- 800,000 a year, eight to each belt idler pulley.
- Holds two steel webs face to face for good. Each is 1.9 mm thick with a 5.0 mm hole; the holes may be 0.2 mm out of line.
- Closing the webs grips a bearing between them, which pulls on each rivet with up to 750 N.
- The greased, rubber-sealed bearing is already in place when the joint is closed, so no heat.
- It goes through the first web before the second is lowered over it, and guides that web down.
- Flat web reaches 5.6 mm from the hole's centre before a bend starts. There is 12 mm of free height on either side.
- Outdoors, in wet grass.

Closing the joint cold means that the second end must be upset, so the steel has to be soft: C10C, cold headed from 4.76 mm wire in two blows and zinc plated. The plated shank still passes two 5.0 mm holes that are 0.2 mm out of line.

The part is drawn as set. The shank has swollen to 5.0 mm and fills both holes over 3.8 mm of web. At 750 N it carries 750 / 19.6 = 38 MPa.

The made head is 9.5 mm across and 1.6 mm high, with 0.4 mm corners; its 4.75 mm radius stays on the flat web. The tail becomes a barrel 7.6 mm across and 2.1 mm high. Tail and swollen shank together hold about 166 mm³, so the rivet starts with roughly 9.3 mm of shank below its head.

CAD program (FreeCAD, mm):

```python
"""Rivet. As set: the shank has swollen to fill its holes, and the tail is upset to a flat barrel."""

import FreeCAD as App
import Part
from FreeCAD import Vector

SHEET = 1.9  # 14 gauge
RIVET_HOLE = 5  # passes the rivet with the two webs 0.2 out of line
HEAD_D = 9.5
HEAD_H = 1.6
HEAD_CORNER = 0.4
TAIL_D = 7.6
TAIL_H = 2.1
TAIL_BULGE = 0.25

shank, flat = RIVET_HOLE / 2, TAIL_D / 2 - TAIL_BULGE
outline = Part.makePolygon([
    Vector(flat, 0, SHEET + TAIL_H),
    Vector(0, 0, SHEET + TAIL_H),
    Vector(0, 0, -SHEET - HEAD_H),
    Vector(HEAD_D / 2, 0, -SHEET - HEAD_H),
    Vector(HEAD_D / 2, 0, -SHEET),
    Vector(shank, 0, -SHEET),
    Vector(shank, 0, SHEET),
    Vector(flat, 0, SHEET),
])
barrel = Part.Arc(
    Vector(flat, 0, SHEET),
    Vector(TAIL_D / 2, 0, SHEET + TAIL_H / 2),
    Vector(flat, 0, SHEET + TAIL_H),
).toShape()
profile = Part.Face(Part.Wire(outline.Edges + [barrel]))
rivet = profile.revolve(Vector(0, 0, 0), Vector(0, 0, 1), 360)

head_edges = [
    e for e in rivet.Edges
    if isinstance(e.Curve, Part.Circle) and abs(e.Curve.Radius - HEAD_D / 2) < 1e-6
]
rivet = rivet.makeFillet(HEAD_CORNER, head_edges)

result = rivet
Part.show(result)
```
